Cover the palm side of a prosthetic wrist, from the forearm's end ring to the joint where the hand tilts. Heights count from the top of that ring, which is 70 mm across and stands still while this cover turns with the wrist. A metal column inside has a flat face 11 mm in front of the centreline, with M3 threads on the centreline at 10 and 36 mm. The rear half of the cover meets this one in the centre plane, with 1.6 mm tapping screws at 7.5 and 46 mm, 29 and 27.5 mm to the little-finger side. The tilting axis crosses at 69 mm; the moving fork's cheek reaches 18.5 mm forward there. The hand tilts 17° to the thumb side and 45° to the other, flexes 60° each way, and must not touch the cover. It is worn uncovered and gets knocked.

The form flows from a round foot to a flatter top, with a scalloped edge, and only ten are made a year. Sintered PA12 gives that without a mould; the wall is 1.8 mm.

The foot is 68 mm across and starts 0.6 mm above the ring, so it turns without rubbing. Knocks go into the column: two 9 mm pillars stand on its face, with 3 mm of nylon under each M3 head. The heads lie in 6 mm wells.

At the top the edge is cut low where the hand swings, and one side is scalloped for the heel of the hand. A horn stays up on the thumb side, and a round tongue of 9.5 mm radius over the tilting axis. The tongue is flat, with its outer face 22 mm from the centre plane, which leaves 1.7 mm between its inside and the fork's cheek.

Two bosses on the seam have 1.25 mm holes, 6 mm deep. The tapping screws cut their own thread there, so no inserts are needed in the narrow edge.

The part in build123d (millimetres):

```python
"""Wrist shell front. z counts from the elbow axis: the ring's top, the brief's zero, lies at 196, and the tilting (deviation) axis at 265.
x points to the little-finger side, y to the palm side."""

import math
from build123d import *

FOREARM_LENGTH = 265  # elbow axis to deviation axis
WRIST_RING_END = 196
FOOT = (40, 22, 4)
COLUMN_SCREWS_Z = (206, 232)
WRIST_ROWS = [(196.6, -34, 34, 34, 2), (215, -31.5, 33.5, 31.5, 2.1), (233, -30.5, 33, 28, 2.4), (252, -32.5, 32, 24.5, 2.8), (273, -31.5, 30, 23, 3)]  # z, left, right, half depth, fullness
WRIST_RIM = [(-40, 273), (-30.5, 271), (-22, 261, 4), (-10.5, 259.5, 1), (-8, 266), (9.3, 266), (11.5, 252, 4), (20, 246, 4), (40, 245.5)]
WRIST_SCALLOP = [(-17, 275), (-12, 267.5, 6), (-5, 265.4, 8), (1, 265, 4), (5, 262.5, 4), (15, 262.5, 4), (20, 268), (20, 275)]  # the heel of the hand swings through here
WRIST_WALL, TONGUE_R, TONGUE_FACE = 1.8, 9.5, 22
WRIST_SEAM_SCREWS = [(27.5, 242), (29, 203.5)]
CUT, KEEP = Mode.SUBTRACT, Mode.INTERSECT
CLEAR = {1.6: 1.8, 2: 2.2, 2.5: 2.7, 3: 3.4, 4: 4.5, 5: 5.5}


def across(axis, at):
    """The plane across an axis; its two directions are y, z for X; x, z for Y; x, y for Z."""
    return {"X": Plane.YZ.offset(at), "Y": Plane.XZ.offset(-at), "Z": Plane.XY.offset(at)}[axis]


def outline(corners):
    """A face through corners (u, v) or (u, v, radius)."""
    spots, edges = [], []
    for before, here, after in zip(corners[-1:] + corners[:-1], corners, corners[1:] + corners[:1]):
        p = Vector(*here[:2])
        a, b = (Vector(*before[:2]) - p).normalized(), (Vector(*after[:2]) - p).normalized()
        if len(here) == 2:
            spots.append((p, None, p))
            continue
        r, half = here[2], math.acos(a.dot(b)) / 2
        spots.append((p + a * (r / math.tan(half)), p + (a + b).normalized() * (r / math.sin(half) - r), p + b * (r / math.tan(half))))
    for (start, middle, end), following in zip(spots, spots[1:] + spots[:1]):
        if middle is not None:
            edges.append(Edge.make_three_point_arc(start, middle, end))
        if (following[0] - end).length > 1e-6:
            edges.append(Edge.make_line(end, following[0]))
    return Face(Wire(edges))


def prism(axis, shape, start, end, mode=Mode.ADD):
    """Extrudes a face, or the outline through a list of corners, along an axis."""
    face = outline(shape) if isinstance(shape, list) else shape
    extrude(across(axis, min(start, end)) * face, abs(end - start), dir=[float(axis == k) for k in "XYZ"], mode=mode)


def both(half):
    return -half, half


def rod(axis, d, start, end, at=((0, 0),), mode=Mode.ADD):
    for spot in at:
        prism(axis, Pos(*spot) * Face(Wire.make_circle(d / 2)), start, end, mode)


def bore(axis, d, start, end, at=((0, 0),)):
    rod(axis, d, start, end, at, CUT)


def oblong(u, v, r=0):
    return [(a, b, r) if r else (a, b) for a, b in ((u[0], v[0]), (u[1], v[0]), (u[1], v[1]), (u[0], v[1]))]


def oval(left, right, half, fullness):
    """A section between an ellipse (fullness 2) and a rectangle."""
    bent = lambda v: math.copysign(abs(v) ** (2 / fullness), v)
    turns = [math.radians(97.5 + 15 * k) for k in range(24)]
    spots = [Vector((left + right) / 2 + (right - left) / 2 * bent(math.cos(t)), half * bent(math.sin(t))) for t in turns]
    return Face(Wire([Edge.make_spline(spots, periodic=True, parameters=list(range(25)))]))


def wrist_body(wall):
    with BuildPart() as solid:
        loft([Pos(0, 0, z) * oval(left + wall, right - wall, half - wall, fullness) for z, left, right, half, fullness in WRIST_ROWS])
        for side in both(1):  # the flats that run up into the tongues
            face = TONGUE_FACE - wall
            prism("X", [(side * face, 280), (side * face, 254, 12), (side * (face + 14), 222), (side * 50, 222), (side * 50, 280)], -50, 50, CUT)
    return solid.part


def wrist_half(side):
    with BuildSketch() as rim:
        add(outline([(-40, WRIST_RING_END), (40, WRIST_RING_END)] + WRIST_RIM[::-1]))
        with Locations((0, FOREARM_LENGTH)):
            Circle(TONGUE_R)
    with BuildPart() as room:
        add(wrist_body(WRIST_WALL))
        for x, z in WRIST_SEAM_SCREWS:
            prism("Y", oblong((x - 2.8, 40), (z - 2.8, z + 2.8), 2.5), -30, 7, CUT)
        if side > 0:
            bore("Y", 9, FOOT[1] / 2, 40, [(0, z) for z in COLUMN_SCREWS_Z])
    with BuildPart() as part:
        add(wrist_body(0))
        add(room.part, mode=CUT)
        prism("Y", rim.sketch.face(), 0, side * 50, KEEP)
        prism("X", WRIST_SCALLOP, -40, -24, CUT)
    return part.part


with BuildPart() as part:
    add(wrist_half(1))
    bore("Y", 1.25, 0, 6, WRIST_SEAM_SCREWS)
    bore("Y", CLEAR[3], 0, 40, [(0, z) for z in COLUMN_SCREWS_Z])
    bore("Y", 6, FOOT[1] / 2 + 3, 40, [(0, z) for z in COLUMN_SCREWS_Z])

result = part.part
```
